- Covers a small motor and carries its optical encoder head. 100 a year, in dry indoor air.
- Datum: the motor base's front face (x), mid-plane (y) and flange top (z).
- Base: 24.9 wide, 13 high above its flanges, which are 37 wide. It takes two M2 screws at x 16, y ±15.5, and must earth this part.
- Mounting screws, M3 with 5.5 mm heads, stand at x 9.5, y ±15.5. They must stay reachable from above with the cover on.
- Encoder head: 20.6 x 12.7, centred on x 12.4, y 0. Its underside must lie 2.5 mm above a glass scale whose face is at z 13.7, and it looks straight down.
- It is held by two M2 screws, offset 8.5 along x and 4.45 along y from its centre, at opposite corners.
- The head must sit square to x without measuring.

The encoder sets the main size: scale face plus reading gap puts the top of the roof at 16.2 mm. Folded sheet would not hold that height or stay flat under the head, so I mill the housing from aluminium 6061. It stays bare, so that its flanges earth it on the base.

The roof is 2 mm thick to give the encoder's M2 screws some thread; the walls need only 1 mm. They stand 25 mm apart inside, a sliding fit over the base. A window of 9 x 6.5 mm lets the head see the scale. Along one side of the head runs a fence, 1 mm thick and 3.3 mm high: push the head against it and it is square.

Scallops of 6.5 mm run the full height at the mounting screws. They break through wall and flange edge, which leaves the M3 heads open from above. Spot faces of 4.2 mm seat the housing's own screws.

CAD program (FreeCAD, mm):

```python
"""Housing. A hat over the base. The scallops for the mounting screws break through its walls and flanges."""

import FreeCAD as App
import Part
from FreeCAD import Vector

M2 = (2, 0.4)
M2_CLEAR = 2.2
LEAD_IN = 0.3
FLANGE_W = 37
MOUNT_X = 9.5
MOUNT_Y = 15.5
HOUSING_SCREW_X = 16  # the base's flanges give these screws only 1.4 of thread, which still outlasts the screw
HOUSING_L, HOUSING_W, HOUSING_H = 24, 27, 16.2
WALL_T, ROOF_T, HOUSING_FLANGE_T = 1, 2, 1.1
HOUSING_R = 1
FENCE_T, FENCE_H = 1, 3.3
DIMPLE_X, DIMPLE_H, DIMPLE_D, DIMPLE_L = 10, 2.7, 0.6, 0.2  # in the fence's outer face
SCALLOP_D, SPOTFACE_D = 6.5, 4.2
SIGHT_L, SIGHT_W, SIGHT_R = 9, 6.5, 2  # window under the encoder
ENCODER_X = 12.4
ENCODER_W = 12.7
ENCODER_HOLE_X, ENCODER_HOLE_Y = 8.5, 4.45
SIDES = (-1, 1)
MOUNT_SPOTS = [(MOUNT_X, side * MOUNT_Y) for side in SIDES]
HOUSING_SCREW_SPOTS = [(HOUSING_SCREW_X, side * MOUNT_Y) for side in SIDES]
ENCODER_SCREW_SPOTS = [(ENCODER_X + side * ENCODER_HOLE_X, side * ENCODER_HOLE_Y) for side in SIDES]


def long_edges(shape, y, z):
    """The edges that run the housing's length at height z, y to either side of the middle."""
    return [
        e for e in shape.Edges
        if abs(e.Length - HOUSING_L) < 1e-3
        and abs(abs(e.CenterOfMass.y) - y) < 1e-3
        and abs(e.CenterOfMass.z - z) < 1e-3
    ]


hat = Part.makeBox(HOUSING_L, HOUSING_W, HOUSING_H, Vector(0, -HOUSING_W / 2, 0))
flange = Part.makeBox(HOUSING_L, FLANGE_W, HOUSING_FLANGE_T, Vector(0, -FLANGE_W / 2, 0))
housing = hat.fuse(flange).removeSplitter()
housing = housing.makeFillet(HOUSING_R, long_edges(housing, HOUSING_W / 2, HOUSING_FLANGE_T))

cavity_w, cavity_h = HOUSING_W - 2 * WALL_T, HOUSING_H - ROOF_T
cavity = Part.makeBox(HOUSING_L, cavity_w, cavity_h, Vector(0, -cavity_w / 2, 0))
cavity = cavity.makeFillet(HOUSING_R, long_edges(cavity, cavity_w / 2, cavity_h))
housing = housing.cut(cavity)
housing = housing.makeChamfer(LEAD_IN, long_edges(housing, cavity_w / 2, 0))

fence = Part.makeBox(HOUSING_L, FENCE_T, FENCE_H, Vector(0, -ENCODER_W / 2 - FENCE_T, HOUSING_H))
housing = housing.fuse(fence).removeSplitter()

cuts = []
for x, y in MOUNT_SPOTS:
    cuts.append(Part.makeCylinder(SCALLOP_D / 2, HOUSING_H + 2, Vector(x, y, -1)))
for x, y in HOUSING_SCREW_SPOTS:
    spotface = Part.makeCylinder(SPOTFACE_D / 2, HOUSING_H, Vector(x, y, HOUSING_FLANGE_T))
    hole = Part.makeCylinder(M2_CLEAR / 2, HOUSING_FLANGE_T + 2, Vector(x, y, -1))
    cuts += [spotface, hole]

sight = Part.makeBox(
    SIGHT_L, SIGHT_W, ROOF_T, Vector(ENCODER_X - SIGHT_L / 2, -SIGHT_W / 2, HOUSING_H - ROOF_T)
)
upright = [e for e in sight.Edges if abs(e.CenterOfMass.z - (HOUSING_H - ROOF_T / 2)) < 1e-3]
cuts.append(sight.makeFillet(SIGHT_R, upright))
for x, y in ENCODER_SCREW_SPOTS:
    cuts.append(Part.makeCylinder(M2[0] / 2, ROOF_T, Vector(x, y, HOUSING_H - ROOF_T)))

cuts.append(
    Part.makeCylinder(
        DIMPLE_D / 2,
        DIMPLE_L,
        Vector(DIMPLE_X, -ENCODER_W / 2 - FENCE_T, HOUSING_H + DIMPLE_H),
        Vector(0, 1, 0),
    )
)
for tool in cuts:
    housing = housing.cut(tool)

result = housing.removeSplitter()
Part.show(result)
```
